Seal a 5.8 mm round encoder lead where it rises out of a motor's metal cover, against dust, splashes and a little oil. The cover's flat top is the datum; in it, flush, lies a metal flange in a pocket 9.8 mm square, centred on the lead. A rigid cap is screwed down above. Its pressing face, 13.4 mm square with 4.5 mm corners, stops 0.95 mm above the datum. A round groove in that face, 9.6 mm in diameter inside and 11.2 mm outside, parts an inner wall from an outer one. Two of the cap's screw bosses reach down to the datum, one on each side of the lead, with 12.8 mm between them. The cap's round bore tapers from 7.6 mm at the pressing face to 7.0 mm at a height of 6.6 mm, where it ends in a shoulder. The lead does not move in service. Each motor has one such lead; 10,000 motors are built a year.

There are two leaks to close, one under the cap and one along the lead, and a single nitrile moulding can do both. Nitrile stands the oil.

A flange 12.5 mm square lies on the cover, 0.15 mm clear of each screw boss before it is squeezed. It overlaps the pocket by 1.35 mm on each side, but the cap's groove takes up part of that. At the middle of each side the outer wall presses only the last 0.65 mm, from 5.6 to 6.25 mm off the lead's axis. This band is narrow but unbroken, so the flange seals on solid metal all round the pocket. At 1.2 mm thick it is squeezed by 0.25 mm when the cap comes down.

Above it a sleeve rises to 6.6 mm, with a 5.8 mm hole that fits the lead. Its outside goes from 7.6 to 7.4 mm, while the cap's bore narrows to 7.0 mm. The cap therefore slips on easily and closes the rubber on the lead more and more toward the top, by up to 0.2 mm on the radius. The mould parts at the flange's face, with a plain pin for the hole.

The part in build123d (millimetres):

```python
"""Lead bush. The cap's taper closes it on the lead, and the cap's flat face presses its flange on the cover."""

from build123d import *

ENCODER_LEAD_D = 5.8
BUSH_D, BUSH_H, BUSH_FLANGE_W, BUSH_FLANGE_R, BUSH_FLANGE_T = 7.4, 6.6, 12.5, 3.2, 1.2


def figure(points, plane=Plane.XY):
    """A closed figure; a third number rounds that corner."""
    with BuildSketch(plane) as sketch:
        with BuildLine():
            Polyline([p[:2] for p in points], close=True)
        make_face()
        for x, y, r in (p for p in points if len(p) == 3):
            fillet(sketch.vertices().sort_by_distance((x, y, 0))[0], r)
    return sketch.sketch


def half_section(points):
    return figure(points, Plane.XZ)


with BuildPart() as bush:
    with BuildSketch():
        RectangleRounded(BUSH_FLANGE_W, BUSH_FLANGE_W, BUSH_FLANGE_R)
    extrude(amount=BUSH_FLANGE_T)
    revolve(half_section([(0, BUSH_FLANGE_T), (BUSH_D / 2 + 0.1, BUSH_FLANGE_T), (BUSH_D / 2, BUSH_H), (0, BUSH_H)]), Axis.Z)
    Hole(ENCODER_LEAD_D / 2)

result = bush.part
```
